When a wire feeder stops, its 1 kg spool must not run on and loosen the wire; in work, the drag should cost no more than 2 N of wire pull at 46 mm radius. This disc lies between the spool's plastic side, which has a 16 mm bore, and a steel wave spring of 16.2 x 21 mm that presses with 12 N. All of them sit on a 15.7 mm spindle. A 30 mm knob stands 6 mm from the spool, and the spring needs 3 mm of that. The spool's other side rubs on a fixed 30 mm boss. It runs dry, and 12 are needed a year.

A wave spring bearing directly on the spool would scrape the plastic at its few crests and grip unevenly. The disc spreads the 12 N over a flat ring, which the 0.4 mm chamfers leave 29.2 mm outside and 16.8 mm inside: 12 / 448 mm² = 0.027 MPa, so wear is slight.

Acetal slides dry and does not stick when it starts to move. With friction of about 0.2 at a mean radius of 11.5 mm, this side gives at most 12 x 0.2 x 11.5 = 28 N mm. Nothing keys the disc, so it may turn with the spool and slip on the spring instead, at a mean radius of 9.3 mm: that takes only 12 x 0.2 x 9.3 = 22 N mm, and the crests then wear the disc, not the spool. The boss and the spindle are bare aluminium, on which the spool's plastic rubs with about 0.3, so the boss side adds 12 x 0.3 x 11.5 = 41 N mm. The full spool, 1 kg of wire and 80 g of plastic, weighs 10.6 N. This rests on the spindle, at 8 mm radius, and on the boss; at the worst tilt it adds 10.6 x 0.3 x √(8² + 11.5²) = 45 N mm. Together they pull the wire with up to 114 / 46 = 2.5 N, which is over the limit.

The boss must therefore get a ring of 0.1 mm adhesive PTFE film, 16 mm inside and 30 mm outside, on which the spool slides with about 0.1. The boss side then adds 14 N mm and the weight 10.6 x √((0.3 x 8)² + (0.1 x 11.5)²) = 28 N mm, so the pull is at most 70 / 46 = 1.5 N. The disc's side still brakes the spool with its 22 N mm or more.

The thickness is the 3 mm that the spring leaves. The 16 mm bore clears the spindle by 0.3 mm, and the outside matches the knob. It is turned and parted off from rod.

The model, in OpenSCAD:

```openscad
// Drag disc.

$fn = 96;

SPOOL_Y = -23;
SPOOL_BORE = 16;
DRAG_T = 3;
DRAG_D = 30;
EDGE = 0.4;

// A ring from z = 0 up to t, with a lead-in on every edge.
module ring(d, bore, t, edge) {
    ro = d / 2;
    ri = bore / 2;
    rotate_extrude()
        polygon([
            [ri + edge, 0],
            [ro - edge, 0],
            [ro, edge],
            [ro, t - edge],
            [ro - edge, t],
            [ri + edge, t],
            [ri, t - edge],
            [ri, edge]
        ]);
}

translate([0, SPOOL_Y, 0])
    rotate([90, 0, 0])
        ring(DRAG_D, SPOOL_BORE, DRAG_T, EDGE);
```
